A centrifuge rotor is clamped on its shaft by this nut, which lives inside the rotor's hub and must never come out. Measure heights from the nut's bearing face when tight.

- It presses on a conical spring washer, 18 x 8.4 mm.
- The shaft's M8 x 1.25 stud reaches 6.25 mm into it. As the rotor is set down, the stud must be able to lift the nut by that much.
- The hub's pocket is Ø22. A circlip in it has its underside at 9.25 mm and leaves a Ø15 passage.
- The hub's mouth is at 26.9 mm; the tight nut stays below it, with its drive within 5 mm of the mouth.
- Drive: 6 mm hexagon key, 5 N·m, giving about 3 kN.
- Autoclave at 121 °C, wet cleaning.
- 400 needed a year.

Five newton metres on an M8 thread, wet cleaning and steam lead to stainless 303, turned from bar, tapped and broached.

The nut is a flanged sleeve. The flange is Ø21.6, so the Ø22 pocket guides it and the circlip holds it in. At 2.5 mm thick it can rise 6.75 mm, half a millimetre more than the stud needs. The neck is Ø12 and passes the circlip freely; it leaves 2 mm of wall round the thread.

At 23.9 mm long, the nut brings its socket to 3 mm below the hub's mouth, where the key finds it. The socket is 6.08 mm across flats and 5.5 deep, with a countersunk lead-in. Its Ø6.1 pilot hole runs on into the thread's drilling, so the broach cuts only the corners and its chips have a way out. The thread is 12 mm deep in a 14.5 mm drilling, which gives the tap room to run out.

CAD program (build123d, mm):

```python
"""Shaft nut."""

from build123d import *

SPRING_Z = 31.5
NUT_R, NUT_TOP_Z, SOCKET_AF, SOCKET_PILOT_D, SOCKET_MOUTH_R = 6, 58, 6.08, 6.1, 4.3
SOCKET_DEPTH, NUT_FLANGE_R, NUT_FLANGE_T = 5.5, 10.8, 2.5
SHAFT_THREAD = 8
SHAFT_CORE_D = 6.8
SHAFT_THREAD_L, NUT_DRILL_DEPTH = 12, 14.5  # the thread's length includes the tap's lead
SPRING_H = 2.6
NUT_Z = SPRING_Z + SPRING_H
NUT_L = NUT_TOP_Z - NUT_Z


def outline(corners):
    """Adds a closed outline to the open sketch; a corner is (r, z), or (r, z, fillet radius)."""
    face = Polygon(*[c[:2] for c in corners], align=None, mode=Mode.PRIVATE).face()
    for r, z, *radius in corners:
        if radius:
            face = face.fillet_2d(radius[0], [face.vertices().sort_by_distance((r, z, 0))[0]])
    add(face)


NUT_OUTSIDE = [(NUT_FLANGE_R, 0, 0.4), (NUT_FLANGE_R, NUT_FLANGE_T, 0.4), (NUT_R, NUT_FLANGE_T, 0.8), (NUT_R, NUT_L, 0.8)]

with BuildPart() as nut:
    with BuildSketch(Plane.XZ):
        outline(NUT_OUTSIDE + [(0, NUT_L), (0, 0)])
    revolve()
    with Locations((0, 0, NUT_L)):
        CounterSinkHole(SOCKET_PILOT_D / 2, SOCKET_MOUTH_R, NUT_L, 90)
    with BuildSketch(Plane.XY.offset(NUT_L)):
        RegularPolygon(SOCKET_AF / 2, 6, major_radius=False)
    extrude(amount=-SOCKET_DEPTH, mode=Mode.SUBTRACT)
    with Locations(-Plane.XY):
        Hole(SHAFT_CORE_D / 2, NUT_DRILL_DEPTH)
        Hole(SHAFT_THREAD / 2, SHAFT_THREAD_L)

result = nut.part
```
